In a three-phase stator, the first phase's end turns form a ring at each end of the core, and the other two phases cross inside it. We need insulation between them, for up to 380 V.

Measure from the core's end face and the motor's axis. The ring lies 2.5 to 13 mm off the face, with a bore of 46.75 mm radius. Four coil heads, each 24° wide and 90° apart, run inward from it to the slots. In the four spaces between them, the later coils leave the core and reach out to radius 46.4. A flat insulating barrier covers the ring's end at 13 mm.

The insulation goes in after the first phase and before the others, which are then pressed into shape beside it. Everything is varnished and belongs to class F, 155 °C. With eight such spaces in a motor, 240,000 a year are needed.

The coil heads interrupt the ring's bore, so a closed sleeve cannot go in. Each space gets its own piece of aramid paper, a plain strip of about 53 x 13 mm, cut and then curved to the bore. Aramid stands class F heat and the pressing of the later coils.

- **Thickness:** 0.25 mm. Between the ring at radius 46.75 and the later coils at 46.4 there is 0.35 mm, so 0.1 mm is left for fitting.
- **Arc:** 65°. The heads leave 90 - 24 = 66°, so each end clears its head by about 0.4 mm, and the paper lies flat on the bore instead of riding up.
- **Width:** 13 mm, from the core's face to the barrier. The ring starts 2.5 mm out, so the paper reaches past its near edge by that much.

The varnish bonds the paper to the end turns, so it needs no tabs or holes.

The part in OpenSCAD (millimetres):

```openscad
// Outer phase paper. z is the motor's axis; z = 0 is the middle of the paper's width, 6.5 mm off the core's end face.

$fn = 360;

SLOT_TOP = 46.5;
BARRIER_T = 0.25;
PAPER_ANGLE = 65;

far = 13;
r = SLOT_TOP + BARRIER_T;
half = far / 2;

// Part of a body of revolution from (r, z) corners, half of the angle to each side of +x.
module sector(angle, points) {
    rotate([0, 0, -angle / 2])
        rotate_extrude(angle = angle)
            polygon(points);
}

sector(PAPER_ANGLE, [[r - BARRIER_T, -half], [r, -half], [r, half], [r - BARRIER_T, half]]);
```
